Twenty-five wafer frames slide into a rack from the front, and something at each rear corner must halt them all at one depth. Please design that piece, one for either side: 3,000 a year.

Measure in mm from the frames' centre when home, and up from the table. Each frame is a steel disc of 148 radius where it touches. The frames lie between 10.5 and 166 up. The rack's wall offers a flat seat 138.75 to the side, centred 77.2 back, 12.5 wide, running from 7 up to the underside of a plastic shield at 177.5, with lower corners of 3.5 radius. Two M3 screws come through the wall at 31 and 153 up and reach 10.6 past the seat.

If the rack tips back 30 degrees, the frames press each piece with 26 N. It is washed in water, and the frames must not catch on it.

The frames arrive with a round edge, so a round rod meets each one at a single point and has no corner to catch it. I saw it from 12 mm 6063-T6 bar and anodise it.

A flat milled 5.5 from the axis sits on the wall and keeps the rod from turning. It puts the axis 133.25 to the side and 77.2 back, which is 154 from the frames' centre. That equals the frame's 148 plus the rod's 6, so the frames stop exactly home.

The rod is 164 long and stands from 10 to 174, past the lowest and highest frames and clear of the seat's round corners and the shield. Two M3 threads, 122 apart, run right through the 11.5 of metal. The screws fill 10.6 of that and stay below the surface. Through threads are also easy to wash out.

The part in FreeCAD (millimetres):

```python
"""Rear stop. The origin is on the rod's axis at mid-length, 92 above the table; +X points to the wall."""

import FreeCAD as App
import Part
from FreeCAD import Vector

M3 = 3
STOP_D = 12
STOP_L = 164
STOP_SCREW_PITCH = 122
STOP_FLAT = 5.5  # axis to the seating flat

stop = Part.makeCylinder(STOP_D / 2, STOP_L, Vector(0, 0, -STOP_L / 2))
stop = stop.cut(
    Part.makeBox(STOP_D, 2 * STOP_D, STOP_L + 2, Vector(STOP_FLAT, -STOP_D, -STOP_L / 2 - 1))
)
holes = [
    Part.makeCylinder(M3 / 2, 2 * STOP_D, Vector(-STOP_D, 0, z), Vector(1, 0, 0))
    for z in (-STOP_SCREW_PITCH / 2, STOP_SCREW_PITCH / 2)
]
stop = stop.cut(holes)

result = stop
Part.show(result)
```
